Please design the end fitting for the drone's main leg struts. Every strut has one at each end, which makes 144 a year.

The strut is a carbon-fibre tube, 35 mm outside and 32 mm inside. Set zero at the tube's cut end, with z pointing away from the tube. A rod end with a male M8 stud screws into the fitting. Its ball must sit at z = 71, and its stud ends 42 mm from the ball's centre. A lock nut 4 mm thick goes between the two.

A hard landing pushes 1.1 kN along the strut; in flight it only carries part of a foot's weight. The legs stand in wet grass, and bare aluminium corrodes where it touches carbon.

Compression should go straight into the tube's end, so the plug has a 3 mm collar of the tube's own 35 mm diameter that bears on it. I turn it from 7075-T6 bar.

Inside the tube a lap 60 mm long and 31.7 mm across leaves 0.15 mm all round for epoxy. Even if the bond took the whole 1.1 kN, it would see about 0.2 MPa. The lap is bored out to 26 mm to save weight. Anodising and the glue keep bare metal off the carbon.

Outside, a 42 mm cone narrows to a 15 mm nose at z = 45, which puts the ball at 71 with 16 mm of stud engaged. The M8 thread is 20 mm deep, so the length can be trimmed. Round the thread, 126 mm² carries 9 MPa.

The model, in FreeCAD:

```python
"""Upper strut plug."""

import FreeCAD as App
import Part
from FreeCAD import Vector

UPPER_TUBE = (35, 32)
PLUG_CONE, PLUG_COLLAR, PLUG_NOSE_D = 42, 3, 15
PLUG_LAP, PLUG_GLUE, PLUG_WALL, PLUG_TAP = 60, 0.3, 2.5, (20, 25)


def half_section(points):
    """The face between (radius, z) points, to revolve about Z."""
    corners = [Vector(r, 0, z) for r, z in points]
    return Part.Face(Part.makePolygon(corners + corners[:1]))


def blind_hole(at, along, diameter, thread, depth, core):
    """A tapped hole: the thread at its major diameter, then the tap drill."""
    at, along = Vector(*at), Vector(*along)
    return Part.makeCylinder(diameter / 2, thread, at, along).fuse(Part.makeCylinder(core / 2, depth, at, along))


def plug_outline(tube):
    """(nose end, lap end), each from its tip to the collar; z = 0 bears on the tube."""
    outside, lap, nose = tube[0] / 2, (tube[1] - PLUG_GLUE) / 2, PLUG_COLLAR + PLUG_CONE
    return [(PLUG_NOSE_D / 2, nose), (outside, PLUG_COLLAR), (outside, 0)], [(lap - 1, -PLUG_LAP), (lap, 1 - PLUG_LAP), (lap, 0), (outside, 0)]


def plug_bore(tube):
    return tube[1] - 1 - 2 * PLUG_WALL


def make_strut_plug(tube):
    nose, lap = plug_outline(tube)
    section = half_section([(0, nose[0][1]), *nose, *lap[-2::-1], (0, -PLUG_LAP)])
    plug = section.revolve(Vector(0, 0, 0), Vector(0, 0, 1), 360)
    plug = plug.cut(Part.makeCylinder(plug_bore(tube) / 2, PLUG_LAP, Vector(0, 0, -PLUG_LAP)))
    plug = plug.cut(blind_hole((0, 0, nose[0][1]), (0, 0, -1), 8, *PLUG_TAP, 6.8))
    return plug.removeSplitter()


result = make_strut_plug(UPPER_TUBE)
Part.show(result)
```
